The satellite's left and right solar panels are large and thin, and would drum at launch if held only at their edges. Four supports behind each panel tie its middle to an inner wall. Design that support.

From the wall's face to the panel's inner face is 145 mm. The wall has an M5 threaded insert at each place, 14 mm across and flush with a thin skin that mustn't be dented. On the panel side, an M5 screw comes from outside and reaches 8.8 mm past the panel's inner face. It clamps a 9 mm sleeve in the panel against your part.

A panel weighs up to 4 kg and sees 6 g square to its face. The supports go on before the panel does, and must be tightened by hand among cables. Yearly need: eight.

Square to its face, the panel pushes with 4 x 9.81 x 6 = 235 N, or 59 N per support. Any sensible rod carries that, so the end faces set the diameter.

I use 14 mm bright bar in 6061. It matches the wall insert, so the clamp force goes into solid metal and not into the skin. On the panel side it fully backs the 9 mm sleeve. Standard bar needs no turning along its length: it is faced to 145 mm, with 0.5 mm chamfers, and tapped.

Both ends have M5 threads 11.5 mm deep, drilled 14 mm. One takes a bought stud into the wall, and the other takes the panel screw's 8.8 mm with room to spare. Like ends mean one tapping set-up.

A 4 mm cross hole, 25 mm from the panel end, takes a tommy bar. The fitter tightens the stay there, near its open end and 120 mm out from the wall, and it needs no spanner flats.

CAD program (build123d, mm):

```python
"""Panel stay."""

from collections import namedtuple
from build123d import *

WIDTH = 612
PANEL_T = 10
WALL_T = 20
WALL_X = 141
STAY_D = 14
STAY_L = WIDTH / 2 - PANEL_T - WALL_X - WALL_T / 2
X = Vector(1, 0, 0)
Z = Vector(0, 0, 1)
PITCH = {2.5: 0.45, 3: 0.5, 4: 0.7, 5: 0.8, 6: 1, 10: 1}
Bore = namedtuple("Bore", "at along d depth thread thread_depth sink through reamed", defaults=[False])


def drilled(points, along, d, depth, sink=0):
    """Plain holes through a wall of that depth."""
    return [Bore(Vector(p), along, d, depth, 0, 0, sink, True) for p in points]


def tapped(points, along, m, depth, drill=None):
    """Threads through a wall of that depth, or blind in a hole that is drilled deeper."""
    return [Bore(Vector(p), along, m - PITCH[m], drill or depth, m, depth, 0, drill is None) for p in points]


def cut(bores):
    """Takes the holes out of the part that is being built."""
    tools = []
    for b in bores:
        mouth = Plane(b.at, z_dir=b.along)
        if b.depth > b.thread_depth:
            tools.append(Solid.make_cylinder(b.d / 2, b.depth, mouth))
        if b.thread:
            tools.append(Solid.make_cylinder(b.thread / 2, b.thread_depth, mouth))
        if b.sink:
            tools.append(Solid.make_cone(b.sink / 2, b.d / 2, (b.sink - b.d) / 2, mouth))
    add(tools, mode=Mode.SUBTRACT)


def section(points, plane=Plane.XZ):
    """A closed outline; a corner with a third number is rounded to that radius."""
    with BuildSketch(plane) as sketch:
        with BuildLine():
            Polyline([p[:2] for p in points], close=True)
        make_face()
        for p in (p for p in points if len(p) > 2):
            fillet(sketch.vertices().sort_by_distance(p[:2])[0], p[2])
    return sketch.sketch


STAY_PROFILE = [(0, 0), (STAY_D / 2 - 0.5, 0), (STAY_D / 2, 0.5), (STAY_D / 2, STAY_L - 0.5), (STAY_D / 2 - 0.5, STAY_L), (0, STAY_L)]
STAY_THREADS = [bore for z, way in ((0, Z), (STAY_L, -Z)) for bore in tapped([(0, 0, z)], way, 5, 11.5, drill=14)]
STAY_TOMMY = drilled([(STAY_D / 2, 0, STAY_L - 25)], -X, 4, STAY_D)
profile = STAY_PROFILE
bores = STAY_THREADS + STAY_TOMMY

with BuildPart() as piece:
    revolve(section(profile), Axis.Z)
    if bores:
        cut(bores)

result = piece.part
```
